- Joins a corner post of a welded tube frame to the granite base of a measuring machine. The frame holds the machine's sheet covers.
- Post: upright 30 x 30 mm box section. Its axis is the datum.
- Granite: at three corners, two adjoining faces of the post are flush with the stone's edges, so support exists only on the inner sides. An M10 thread lies in the stone 43 mm from the axis in both inward directions.
- The frame has both left-hand and right-hand corners.
- Load: frame and covers are estimated at 200 kg. Six feet share them: 200 x 9.81 / 6 = 330 N each, steady.
- Dry inspection room at 20 °C.
- Six per machine, 240 a year.

The foot has to spread a post's load on stone that exists on two sides only. I cut it from 8 mm S235 plate, which welds to the post without preparation and needs no tool of its own.

It is 76 mm square. The post stands in one corner, flush with two edges, and the plate runs 46 mm past the post's other two faces. The load comes down 23 mm off the plate's middle both ways, so the granite bears mainly under the post and not evenly under the whole plate. On the post's own 30 x 30 mm the pressure is 330 / 30² = 0.37 MPa; granite stands more than 100 MPa.

The 11 mm hole sits on the plate's diagonal, so one shape serves left-hand and right-hand corners when turned. At 43 mm from the axis, a 16 mm screw head stays more than 30 mm clear of the post, which leaves room for the weld and a key. The hole gives the M10 screw 0.5 mm each way for a frame that has pulled slightly in welding. An M10 x 25 screw keeps 17 mm in the thread.

The part in CadQuery (millimetres):

```python
"""Frame foot."""

import cadquery as cq

FRAME_FOOT_T = 8
CLEARANCE = {3: 3.4, 4: 4.5, 5: 5.5, 6: 6.6, 8: 9, 10: 11, 12: 13.5, 16: 17.5}


def make_frame_foot():
    return (
        cq.Workplane("XY")
        .center(23, 23)
        .rect(76, 76)
        .extrude(FRAME_FOOT_T)
        .edges("|Z")
        .fillet(4)
        .faces(">Z")
        .workplane(origin=(0, 0, 0))
        .moveTo(43, 43)
        .hole(CLEARANCE[10])
    )


result = make_frame_foot()
```
